Four of these fasten a plastic spray tank to the top plate of a drone. The tank's weight rests on the plate; the holders stop it from sliding or lifting.

- Tank side: a blind M6 thread, 19 mm above the plate. Its face leans 1.9° from upright, towards the tank at the top.
- Plate side: an M4 bolt, 14.5 mm outboard of that face at the thread's height.
- The moulded tank varies: the thread may sit 1.5 mm in or out, and 1 mm up, down or along.
- Load: 250 N of liquid pushed sideways at 1 g, borne by two holders, 125 N each.
- Spray and rinsing.
- The M6 screws are undone whenever the tank is cleaned.
- 1,600 a year.

Two screws at nearly a right angle ask for a bent angle. I cut it by laser from 2.5 mm 5052-H32, which bends cold without cracking at an inside radius of one thickness. The bend stops 1.9° short of square, so the back lies flat on the thread's face.

The holder is 24 mm wide. The weakest section is at the plate bolt, where the slot leaves 19.5 mm. There 125 N × 17.75 mm = 2,220 N mm on 20.3 mm³ gives 109 MPa, against a yield of about 190 MPa.

The tank's scatter sets the holes. A slot of 7.5 × 4.5 mm lets the M4 bolt move 1.75 mm in and out. An 8 mm hole round the M6 screw gives 1 mm up, down and along. Washers bridge both. The part is tumbled and anodised.

The model, in build123d:

```python
"""Tank holder. Bolts the tank's shoulder to the frame; its slot and wide hole take up the moulding's scatter."""

import math
from build123d import *

CLEAR = {3: 3.4, 4: 4.5, 5: 5.5, 6: 6.6}
PLATE_T, FRAME_GAP = 2, 45
FRAME_TOP = FRAME_GAP / 2 + PLATE_T
TANK_TOP = 117
SHOULDER_LEAN = 3
INSERT_Z = 19
HOLDER_W, HOLDER_H, HOLDER_T, HOLDER_TOE, HOLDER_BOLT, HOLDER_SLOT, HOLDER_HOLE = 24, 27, 2.5, 23, 14.5, 7.5, 8


def outline(points, radius=0, mode=Mode.ADD):
    """A polygon with rounded corners, in the current sketch."""
    turn = sum(a[0] * b[1] - a[1] * b[0] for a, b in zip(points, [*points[1:], points[0]]))
    with BuildSketch(mode=Mode.PRIVATE) as shape:
        Polygon(*(points if turn > 0 else points[::-1]), align=None)
        if radius:
            fillet(shape.vertices(), radius)
    add(shape.sketch, mode=mode)


def rod(start, end, d, mode=Mode.ADD, d_end=None):
    """A cylinder or cone between two points, in the current part."""
    way = Vector(end) - Vector(start)
    plane = Plane(start, z_dir=way)
    add(Solid.make_cone(d / 2, d_end / 2, way.length, plane) if d_end else Solid.make_cylinder(d / 2, way.length, plane), mode=mode)


TANK_LEAN = math.degrees(math.atan2(SHOULDER_LEAN, TANK_TOP - FRAME_TOP))
TANK_SCREW = Pos(0, 0, INSERT_Z) * Rot(0, 90 - TANK_LEAN, 0)


def angle_section(toe, screw_z, lean, height, thickness):
    """An angle bent to a radius of its thickness; its foot reaches x = toe, and its back leans toward -x and passes x = 0 at the screw."""
    way, heel = math.copysign(1, toe), screw_z * math.tan(math.radians(lean))
    up, inward = Vector(0, 1).rotate(Axis.Z, lean), Vector(way * thickness, 0).rotate(Axis.Z, lean)
    tip = Vector(heel, 0) + up * height
    throat = (heel + way * thickness * math.tan(math.radians(45 - way * lean / 2)), thickness)
    with BuildSketch(Plane.XZ, mode=Mode.PRIVATE) as side:
        outline([(toe, 0), (heel, 0), tuple(tip)[:2], tuple(tip + inward)[:2], throat, (toe, thickness)])
        fillet(side.vertices().sort_by_distance((heel, 0))[0], 2 * thickness)
        fillet(side.vertices().sort_by_distance(throat)[0], thickness)
    return side.sketch


with BuildPart() as holder:
    extrude(angle_section(HOLDER_TOE, INSERT_Z, TANK_LEAN, HOLDER_H, HOLDER_T), HOLDER_W / 2, both=True)
    with BuildSketch():
        with Locations((HOLDER_BOLT, 0)):
            SlotOverall(HOLDER_SLOT, CLEAR[4])
    extrude(amount=HOLDER_T, mode=Mode.SUBTRACT)
    rod(TANK_SCREW.position, (TANK_SCREW * Pos(0, 0, HOLDER_T)).position, HOLDER_HOLE, Mode.SUBTRACT)

result = holder.part
```
